- Upright in the front and rear frames of a machine cabinet. At the front, a pair flanks a drop-down door; at the rear, a pair flanks a fixed panel. One design serves all four places.
- Datum: its foot and its front face.
- Stands between two horizontal rails, 410 mm apart and 30 mm deep front to back, and is welded to both. Sheet panels are welded against its sides, and at the front two cross bars as well.
- Carries a door pivot: an M5 shoulder screw, entering sideways 44 mm above the foot and 10 mm behind the front face. The door may lie on its left or its right.
- Load: half of a 6 kg door, about 30 N, at the pivot.
- Indoors, with lint and smoke.
- 600 a year.

The only demanding feature is the pivot thread; the rest is a short post. I saw it from 30 x 30 mm S235 tube, 410 mm long, so it lies flush with the 30 mm rails at front and back and welds all round.

The wall is 5 mm. An M5 thread has a 0.8 mm pitch, so the screw gets six turns in the wall itself, with no nut inside a closed tube.

The hole goes through both side walls, 44 mm up and 10 mm behind the front face. The same piece then takes a door on either side, and the rear pair simply leaves its holes empty. Drilling and tapping are done in a jig before welding, which keeps the two pivots at one height. Powder coating follows once the cabinet is welded, with the front pair's pivot threads plugged, since powder in them would jam the screws.

The part in CadQuery (millimetres):

```python
"""Mullion. The origin is the middle of its foot, z points up, and its front face lies at y = -15."""

import cadquery as cq

LEG_WALL = 5
CAB_TOP = 515
BAR = 30  # square tube of the rails
SILL_Z = 45
BAY_H = CAB_TOP - SILL_Z - 2 * BAR
PIVOT_Y = 14
PIVOT_Z = 10

mullion = (
    cq.Workplane("XY")
    .rect(BAR, BAR)
    .extrude(BAY_H)
    .edges("|Z")
    .fillet(LEG_WALL)
    .faces(">Z")
    .workplane()
    .rect(BAR - 2 * LEG_WALL, BAR - 2 * LEG_WALL)
    .cutThruAll()
)

# door pivot
pivot = (
    cq.Workplane("YZ")
    .center(PIVOT_Z - BAR / 2, BAR + PIVOT_Y)
    .circle(5 / 2)
    .extrude(BAR / 2, both=True)
)

result = mullion.cut(pivot)
```
